A 5.6 kg screen stands before the patient on a leg press, and this part carries it from the front housing. Its foot goes into an upright steel socket with a 43.1 mm bore; from the socket's lower end as datum, the socket is 215 mm high and has M5 screws from the patient's left at 45 and 105 mm. The screen's upright mounting plate, 136 mm square and 4 mm thick, has its rear face 139 mm from the socket's axis toward the patient and its middle 715 mm up. People lean on the screen with up to 200 N, its 7 mm cable must be out of reach, and 150 are made a year.

The cable should run inside, so the pole is a tube. A standard 42.4 x 2.6 mm size in S235 slides into the socket with 0.7 mm of play and leaves a 37 mm bore.

200 N at the plate's middle acts 500 mm above the socket's rim: 100 N m over 3,050 mm³ is 33 MPa. One bend brings the tube to the plate: 59° from upright, on a 115 mm radius, gentle enough for the cable to be drawn through. A welded corner would need a mitre and grinding.

After bending, the upper end is milled upright, so the plate is welded square however the bend springs back. The foot starts 5 mm above the socket's lower end. Two 7 mm holes in one wall take M5 rivet nuts; the screws draw the pole against one side of the socket and remove its play.

The model, in CadQuery:

```python
"""Pole. z is up from the floor, and the socket's lower end is at z = 440; x runs from the socket's axis toward the patient, whose left is -y."""

from math import cos, radians, sin, tan
import cadquery as cq

POLE_SCREW_Z = (485, 545)
POLE_X, POLE_D, POLE_WALL, POLE_FOOT, POLE_KNEE, POLE_R, POLE_BEND = 183, 42.4, 2.6, 445, 1074, 115, 59
SCREEN_X = 326
MOUNT_T = 4
RIVET_NUT = {4: (6, 10), 5: (7, 11)}  # hole and length; they give tube and sheet a full thread


def polar(r, angle):
    return r * cos(radians(angle)), r * sin(radians(angle))


POLE_ARM = (SCREEN_X - MOUNT_T - POLE_X) / sin(radians(POLE_BEND)) + POLE_D / 3  # as bent, before its end is cut upright

dz, dx = polar(POLE_ARM, POLE_BEND)
setback = POLE_R * tan(radians(POLE_BEND / 2))  # from the knee's corner to the ends of its arc
bend_z, bend_x = polar(setback, POLE_BEND)

path = (
    cq.Workplane("XZ")
    .moveTo(0, POLE_FOOT)
    .lineTo(0, POLE_KNEE - setback)
    .tangentArcPoint((bend_x, POLE_KNEE + bend_z), relative=False)
    .lineTo(dx, POLE_KNEE + dz)
)
beyond_mount = (
    cq.Workplane("YZ", origin=(SCREEN_X - MOUNT_T - POLE_X, 0, POLE_KNEE))
    .rect(2 * POLE_ARM, 2 * POLE_ARM)
    .extrude(POLE_D)
)
pole = (
    cq.Workplane("XY", origin=(0, 0, POLE_FOOT))
    .circle(POLE_D / 2)
    .circle(POLE_D / 2 - POLE_WALL)
    .sweep(path)
    .cut(beyond_mount)
    .copyWorkplane(cq.Workplane("XZ", origin=(0, -POLE_D / 2, 0)))
    .pushPoints([(0, z) for z in POLE_SCREW_Z])
    .hole(RIVET_NUT[5][0], POLE_D / 2)
)

result = pole
```
